A sensor tower on a driverless vehicle is a flat ladder of tubes, only 40 mm deep fore and aft. Each of two braces in front of it has an upright rear leg, which is this part.

- It stands against the front faces of five level bars, centred 628, 800, 1,059, 1,352 and 1,420 mm above the road. Each bar is 40 mm high.
- A side plate near the top joins it to the sloping front leg.
- The deck below the tower lies at 608 mm. The tower is lifted off for service, so this part must not rest on the deck.
- Braking at 1 g puts about 1 kN along it.
- It stays under the tower's skins, but damp air gets in.
- Yearly need: 800.

Being tied to five bars, the leg can't buckle over more than 293 mm, so a light section is enough. A 25 x 25 x 2 mm box tube in S355 has 177 mm² and carries 1 kN at under 6 MPa. Its flat sides suit the welds to the bars' faces and to the side plate.

It is sawn to 828 mm and runs from 612 to 1,440 mm. The top end is level with the highest bar's upper edge. The bottom end stops 4 mm above the deck, so the tower seats only where it is bolted. Both ends stay open; coating and damp drain straight through, and the tube needs no holes.

The part in CadQuery (millimetres):

```python
"""Tower strut."""

import cadquery as cq

TUBE_WALL, TUBE_R = 2, 1  # inside radius
STUB = 25
STRUT_Z = (612, 1440)

length = STRUT_Z[1] - STRUT_Z[0]
inside = STUB - 2 * TUBE_WALL

bore = cq.Workplane("XY").box(length, inside, inside).edges("|X").fillet(TUBE_R)
result = (
    cq.Workplane("XY")
    .box(length, STUB, STUB)
    .edges("|X")
    .fillet(TUBE_R + TUBE_WALL)
    .cut(bore)
)
```
